- Body of an underwater lamp, dry inside at 3 MPa. It must pass 7.6 W from its LEDs to the water.
- Datum: front face of a PVC-U housing, 32 mm across. Behind it: 25 mm bore to 11 mm deep, M20 x 1.5 to 22.5, free room to 30.
- LED board: 18.4 mm across, 1 mm thick, three M2 screws 6.4 mm from the axis, leads from the middle of its back. The leads are fixed in the housing first and soldered to the board last, so nothing may turn after that.
- Window: acrylic, rim 25.9 mm across, 6.5 mm thick with its foot, which is 22 mm across. It brings two O-rings; the one in its rim stands 26.7 mm across when free.
- Window ring: external M28 x 1, 5 mm long.
- 200 a year.

Heat chooses the material. In 6061 the board's floor, the wall and the wet head are one piece of metal, turned from bar, anodised, and painted outside.

The stem screws into the M20 thread, and two O-rings of 1.5 mm cord seal the 24.9 mm spigot ahead of it. The head matches the housing at 32 mm and stands 14 mm out.

The board lies in a 19 mm room, on a floor 2 mm below the datum, with a 5.5 mm hole for the leads. Two blind holes in that floor take a pin spanner. The board covers them, so the holder has to be screwed home before the leads are soldered.

The window's seat runs from 19 to 22 mm across. Water presses the window on it with 1.6 kN, or about 16 MPa. Above the 26 mm bore, an 18° cone opens to 27 mm and squeezes the 26.7 mm O-ring in gently. The M28 thread beyond is wide enough for that ring to pass untouched.

CAD program (build123d, mm):

```python
"""Lamp holder. A pin spanner turns it by two holes under the LED board, so it can't be turned with the leads soldered on."""

from build123d import *

LEAD = 0.5  # lead-in chamfer
PLAY = 0.1  # off the diameter of each sealed spigot
COARSE = {2: 0.4, 2.5: 0.45, 3: 0.5, 4: 0.7, 6: 1.0}  # ISO 261 pitches
GLAND = {1.5: (2.0, 1.15), 2: (2.7, 1.55), 2.5: (3.2, 1.9)}  # O-ring cord: width and depth of its gland
LAMP_D = 32
LAMP_SEAT_D = 25
LAMP_SEAT_L = 11
LAMP_THREAD = 20
LAMP_PITCH = 1.5
HOLDER_HEAD_L, HOLDER_STEM_L, HOLDER_BACK_D, HOLDER_BACK_L, HOLDER_GLANDS, SMALL_CORD = 14, 20, 13, 7, (-3.5, -7.5), 1.5
LED_ROOM_D, LED_FLOOR, LED_TAP_L, KEY_HOLE_D, KEY_HOLE_L, KEY_HOLE_R = 19, -2, 5, 2.5, 3, 7.5
LED_SCREW_R = 6.4
LED_WAY_D = 5.5
LED_SCREWS = [Rot(0, 0, 120 * k) * Pos(LED_SCREW_R, 0) for k in range(3)]
WINDOW_D = 26
WINDOW_SEAT = 2.5
WINDOW_FLANGE_T = 6.5
WINDOW_LEAD_D = 27
WINDOW_LEAD_L = 1.5
BEZEL_THREAD = 28
BEZEL_PITCH = 1
BEZEL_Z = WINDOW_SEAT + WINDOW_FLANGE_T
ON_BASE = (Align.CENTER, Align.CENTER, Align.MIN)
UNDER_TOP = (Align.CENTER, Align.CENTER, Align.MAX)


def minor(d, pitch):
    """Bore for a female thread."""
    return d - pitch


def relief(d, pitch):
    """Diameter of a male thread's relief groove."""
    return d - 1.6 * pitch


def spin(points, plane=Plane.XZ, mode=Mode.ADD):
    """Revolves an outline of (diameter, place along the axis)."""
    with BuildSketch(plane) as outline:
        with BuildLine():
            Polyline([(d / 2, z) for d, z in points], close=True)
        make_face()
    revolve(outline.sketch, Axis(plane.origin, plane.y_dir), mode=mode)


def rod(d, z0, z1, mode=Mode.ADD):
    with Locations((0, 0, z0)):
        Cylinder(d / 2, z1 - z0, align=ON_BASE, mode=mode)


def bore(d, z0, z1):
    rod(d, z0, z1, Mode.SUBTRACT)


def groove(root_d, z0, z1):
    spin([(root_d, z0), (root_d + 8, z0), (root_d + 8, z1), (root_d, z1)], mode=Mode.SUBTRACT)


def glands(bore_d, cord, places):
    """O-ring grooves on a spigot that seals in bore_d."""
    width, depth = GLAND[cord]
    for z in places:
        groove(bore_d - 2 * depth, z - width / 2, z + width / 2)


def tap_drill_depth(d, length):
    return length + 3 * COARSE[d]


def tapped(d, length):
    """A blind tapped hole down from the present place."""
    bore(d, -length, 1)
    bore(minor(d, COARSE[d]), -tap_drill_depth(d, length), 0)


spigot, root, shoulder = LAMP_SEAT_D - PLAY, relief(LAMP_THREAD, LAMP_PITCH), LEAD - LAMP_SEAT_L
with BuildPart() as holder:
    spin([
        (0, -HOLDER_STEM_L), (root, -HOLDER_STEM_L), (LAMP_THREAD, 1.2 - HOLDER_STEM_L), (LAMP_THREAD, shoulder), (spigot - 2 * LEAD, shoulder),
        (spigot, shoulder + LEAD), (spigot, 0), (LAMP_D, 0), (LAMP_D, HOLDER_HEAD_L - LEAD), (LAMP_D - 2 * LEAD, HOLDER_HEAD_L), (0, HOLDER_HEAD_L),
    ])
    groove(root, shoulder - 2.5, shoulder)
    glands(LAMP_SEAT_D, SMALL_CORD, HOLDER_GLANDS)
    bore(HOLDER_BACK_D, -HOLDER_STEM_L, HOLDER_BACK_L - HOLDER_STEM_L)
    bore(LED_ROOM_D, LED_FLOOR, HOLDER_HEAD_L)
    spin([(0, WINDOW_SEAT), (WINDOW_D, WINDOW_SEAT), (WINDOW_D, BEZEL_Z - WINDOW_LEAD_L), (WINDOW_LEAD_D, BEZEL_Z), (0, BEZEL_Z)], mode=Mode.SUBTRACT)
    bore(BEZEL_THREAD, BEZEL_Z, HOLDER_HEAD_L)
    bore(BEZEL_THREAD + 0.2, BEZEL_Z, BEZEL_Z + 1.5 * BEZEL_PITCH)
    bore(LED_WAY_D, -HOLDER_STEM_L, LED_FLOOR)
    with Locations(LED_SCREWS), Locations((0, 0, LED_FLOOR)):
        tapped(2, LED_TAP_L)
    with PolarLocations(KEY_HOLE_R, 2, 90):
        bore(KEY_HOLE_D, LED_FLOOR - KEY_HOLE_L, LED_FLOOR)
        with Locations((0, 0, LED_FLOOR - KEY_HOLE_L)):
            Cone(0, KEY_HOLE_D / 2, 0.3 * KEY_HOLE_D, align=UNDER_TOP, mode=Mode.SUBTRACT)

result = holder.part
```
